A finned heat sink with transistor modules hangs on an upright steel plate, fins toward the plate. Your part closes the air channel on one side of the fins and carries the sink. There are two to a sink and two sinks to a cabinet, so 800 a year.

Datums are the plate's face, the sink's side and the middle of its 200 mm height. The sink's outer face must stand 111.5 mm off the plate, so that the modules' terminals come level with the capacitors beside them. The sink's base is 16 mm thick and has M6 threads in its side, 103.5 mm off the plate, at ±55 mm. The plate has M6 nuts 14 mm out from the sink's side, also at ±55 mm. Other screw heads begin 27 mm out.

Sink and modules weigh up to 10 kg. Cooling air rises between the fins.

One folded sheet can be both wall and bracket. The wall is 200 mm long and 111.5 mm high, so it covers the fins from the plate to the sink's outer face and the air cannot escape sideways. The foot turns outward, where a driver reaches its screws. It is 24 mm wide, 3 mm short of the nearest screw heads.

Each cheek carries half the weight, about 50 N, acting 103.5 mm off the plate. Over foot screws 110 mm apart, that pulls with 50 × 103.5 / 110 = 47 N, which is little for M6. Sheet of 2 mm is ample.

The blank is laser-cut from galvanised steel and folded once, with a 2 mm inside radius, and needs no paint. All four holes are 6.6 mm, which lets the sink be set level before the screws are tightened. The part is symmetrical about its middle, so turned round it fits the other side.

CAD program (FreeCAD, mm):

```python
"""Heat sink cheek."""

import math

import FreeCAD as App
import Part
from FreeCAD import Vector

CLEAR = {3: 3.4, 4: 4.5, 5: 5.5, 6: 6.6, 8: 9, 10: 11, 12: 13.5, 16: 17.5}


def grid(xs, ys):
    return [(x, y) for x in xs for y in ys]


def pair(apart, middle=0):
    return (middle - apart / 2, middle + apart / 2)


CAN_H = 136
CAN_POST = 6
MODULE_H = 30.5
LINK_Z = CAN_H + CAN_POST
SINK_L = 200
SINK_H = LINK_Z - MODULE_H
SINK_BASE = 16
CHEEK_T, CHEEK_FOOT, CHEEK_HOLE, CHEEK_YS = 2, 24, 14, pair(110)
CHEEK_SCREWS = grid(CHEEK_YS, [SINK_H - SINK_BASE / 2])

# L section, bent with an inside radius equal to the sheet thickness
y0 = -SINK_L / 2
bend = 2 * CHEEK_T
outer_mid = bend - bend * math.sqrt(0.5)
inner_mid = bend - CHEEK_T * math.sqrt(0.5)

a = Vector(0, y0, SINK_H)
b = Vector(0, y0, bend)
c = Vector(bend, y0, 0)
d = Vector(CHEEK_FOOT, y0, 0)
e = Vector(CHEEK_FOOT, y0, CHEEK_T)
f = Vector(bend, y0, CHEEK_T)
g = Vector(CHEEK_T, y0, bend)
h = Vector(CHEEK_T, y0, SINK_H)

section = Part.Wire([
    Part.LineSegment(a, b).toShape(),
    Part.Arc(b, Vector(outer_mid, y0, outer_mid), c).toShape(),
    Part.LineSegment(c, d).toShape(),
    Part.LineSegment(d, e).toShape(),
    Part.LineSegment(e, f).toShape(),
    Part.Arc(f, Vector(inner_mid, y0, inner_mid), g).toShape(),
    Part.LineSegment(g, h).toShape(),
    Part.LineSegment(h, a).toShape(),
])
cheek = Part.Face(section).extrude(Vector(0, SINK_L, 0))

holes = [
    Part.makeCylinder(CLEAR[6] / 2, CHEEK_T, Vector(x, y, 0))
    for x, y in grid([CHEEK_HOLE], CHEEK_YS)
]
holes += [
    Part.makeCylinder(CLEAR[6] / 2, CHEEK_T, Vector(0, y, z), Vector(1, 0, 0))
    for y, z in CHEEK_SCREWS
]
cheek = cheek.cut(holes)

result = cheek
Part.show(result)
```
